Close the outer end of a drone's arm, please, and give the arm something to stand on.

The arm is a plain 40 mm tube; its end face is the datum. Above it, the motor mount begins 9 mm inboard of the end, from 15 mm over the axis upward. Below it, a finned clamp begins 26 mm inboard and hangs 34 mm under the axis. When crews put the arm down on a bench or the ground, the fins mustn't touch. Allow 92 N on that spot, a quarter of the loaded aircraft.

Rain and grit must stay out, since the motor's leads lie inside the tube. It's never opened in service. Each aircraft has four arms, so 240 a year.

A plain mould that opens along the tube would release the cap with its foot, but 240 a year hardly repay one. Sintered PA12 makes it in one, without tooling, and its slight give suits knocks.

The cap slips 8 mm over the tube and is glued there, with 0.2 mm round it. That leaves 1 mm to the motor mount. The wall is 1.8 mm, the closed end 5 mm thick, and its outer edge is rounded to 4 mm.

The foot is 20 mm wide and reaches 40 mm below the axis, 6 mm lower than the fins. It steps inboard to 17 mm from the tube's end, so 9 mm stays free before the clamp.

Where the foot leaves the ring it is 7 mm thick. The 92 N acts about 8.5 mm to one side, and bending and pressure together give some 5 MPa.

The part in build123d (millimetres):

```python
"""End cap. Closes the tube; its foot guards the clamp. x = 0 is the tube's end."""

from build123d import *

HIGH = Align.MAX
MID = Align.CENTER
DOWN = (MID, MID, HIGH)
PLUG_GAP = 0.2
TUBE_D = 40

with BuildPart() as p:
    with BuildSketch(Plane.YZ.offset(-8)):
        Circle(TUBE_D / 2 + 2)
    extrude(amount=13)
    fillet(p.faces().sort_by(Axis.X)[-1].edges(), 4)
    with BuildSketch(Plane.XZ) as s:
        Polygon((-1, -18), (-8, -18), (-8, -22), (-17, -22), (-17, -40), (-9, -40), (-1, -27), align=None)
        fillet(s.vertices().group_by(Axis.Y)[0], 2.5)
    extrude(amount=10, both=True)
    with Locations(Plane.YZ):
        Cylinder(TUBE_D / 2 + PLUG_GAP, 30, align=DOWN, mode=Mode.SUBTRACT)

result = p.part
```
